This circuit board is also the robot's chassis between its wheels. Datum: middle of the axle, x right, y forward.

Two motors lie on top along y = 0, their cans 12 mm wide from x = ±59.9 to ±73.7. M2 screws at (±69.8, ±9) hold their clamps, which have 6.4 mm round ears. Hubs turn beyond x = ±74.8. Each wheel carries 0.84 N at x = ±85.8.

A rail board bolts underneath with M3 at (±7.4, 23.9); an M2 screw passes at (0, 23.9). Two rows of six 0.45 mm pins, pitch 1.27, centre on (±7, 17.8). A four-pin port belongs at (0, 20.3).

Find room for a 20.4 x 17 module, two capacitors 8 x 16.5 (leads 21.4 apart), two 7.5 x 15.5 (leads 19.5 apart), a three-pin switch, a battery header and a second four-pin port; switch, header and ports at 2.54 pitch. Indoor use; 500 a year.

The board has to hold two motors and a crowd of parts, so I make it deep in the middle and narrow towards the wheels. It is 1.6 mm FR4, etched and routed, 147 mm across and 46 mm deep. The module and capacitors share the middle, with switch and header at the rear edge.

The arms widen to 24 mm at their tips to support the clamps' ears, and stop 1.5 mm short of the hubs. A 5 x 7 mm window lies at the inner end of each motor, with two wire holes just inboard. It leaves 7.9 mm of arm. There 0.84 N on a 29 mm lever gives about 7 MPa, little for FR4.

Bolt holes are 3.2 and 2.2 mm. The pin holes are 0.75 mm, so the 0.45 mm pins have 0.3 mm of play and the bolts alone locate the rail board. A notch in the front edge lets the M2 screw past. Four spare 3 mm holes are included.

The model, in CadQuery:

```python
"""Main board."""

import cadquery as cq

BOARD_T = 1.6
ROUTER_R = 0.6
PITCH, FINE_PITCH = 2.54, 1.27
M3_HOLE, M2_HOLE = 3.2, 2.2
PIN_HOLE, LEAD_HOLE, FINE_HOLE = 1.0, 0.9, 0.75
MAIN_OUTLINE = [(0, 22.3), (2, 22.3), (2.8, 29), (12.1, 29), (22.8, 18.3), (34.4, 18.3), (44.3, 8.4), (66.3, 8.4), (66.3, 10), (68.3, 12),
                (71.3, 12), (73.3, 10), (73.3, -10), (71.3, -12), (68.3, -12), (66.3, -10), (66.3, -6.5), (56.5, -6.5), (54.8, -8.2),
                (54.8, -10.3), (53.3, -11.8), (50.2, -11.8), (48.7, -10.3), (48.7, -9.1), (29.7, -9.1), (23.2, -15.6), (15.2, -15.6),
                (14, -16.8), (4.2, -16.8), (3.6, -16.2), (0, -16.2)]
WINDOW_X, WINDOW = 58, (5, 7)
SPARE_HOLES, SPARE_D = [(22, -12.1), (14.6, 17)], 3
I2C_PORT, START_PORT = (0, 20.3), (-41, 5.5)
MOTOR_PAD_X = 48.2
SWITCH_AT = (-9.4, -12.6)
INLET_AT = (9.3, -14.1)
BULK_AT, BULK_CAP = (27.3, 1.2), (8, 16.5, 21.4)  # place; diameter, length, lead pitch
RAIL_CAP_AT, RAIL_CAP = (15.2, 1.8), (7.5, 15.5, 19.5)
BOLT_X = 7.4
REAR_BOLT_Y = 23.9
REAR_LAP_Y = 17.8
LAP_X = 7
LAP_PINS = 6
CLAMP_X, CLAMP_PITCH = 69.8, 18
SIDES = (-1, 1)


def pair(x, y):
    """A place on the left and on the right."""
    return [(side * x, y) for side in SIDES]


def row(at, count, pitch=PITCH):
    """Places in a row along x, centred on a point."""
    return [(at[0] + (k - (count - 1) / 2) * pitch, at[1]) for k in range(count)]


def leads(at, cap):
    """The rear and the front hole of an axial capacitor."""
    return [(at[0], at[1] + end * cap[2] / 2) for end in SIDES]


def lap_holes(y):
    return [p for at in pair(LAP_X, y) for p in row(at, LAP_PINS, FINE_PITCH)]


def motor_pads(side):
    return [(side * MOTOR_PAD_X, end * PITCH / 2) for end in SIDES]


def routed(half):
    """A symmetric outline from its right half, with the router's radius in every corner."""
    corners = half[1:-1]
    points = [(-x, y) for x, y in corners] + corners[::-1]
    return cq.Sketch().polygon(points + points[:1]).vertices().fillet(ROUTER_R)


def board_holes():
    """The main board's holes, by diameter."""
    caps = [p for at, cap in ((BULK_AT, BULK_CAP), (RAIL_CAP_AT, RAIL_CAP)) for place in pair(*at) for p in leads(place, cap)]
    return {M3_HOLE: pair(BOLT_X, REAR_BOLT_Y),
            SPARE_D: [p for at in SPARE_HOLES for p in pair(*at)],
            M2_HOLE: [p for end in SIDES for p in pair(CLAMP_X, end * CLAMP_PITCH / 2)],
            PIN_HOLE: row(I2C_PORT, 4) + row(START_PORT, 4) + row(INLET_AT, 2),
            LEAD_HOLE: caps + row(SWITCH_AT, 3) + motor_pads(-1) + motor_pads(1),
            FINE_HOLE: lap_holes(REAR_LAP_Y)}


outline = routed(MAIN_OUTLINE)
windows = (cq.Workplane("XY").pushPoints(pair(WINDOW_X, 0)).rect(*WINDOW).extrude(BOARD_T)
           .edges("|Z").fillet(ROUTER_R))
board = cq.Workplane("XY").placeSketch(outline).extrude(BOARD_T).cut(windows)
for d, places in board_holes().items():
    board = board.faces(">Z").workplane(origin=(0, 0, BOARD_T)).pushPoints(places).hole(d)

result = board
```
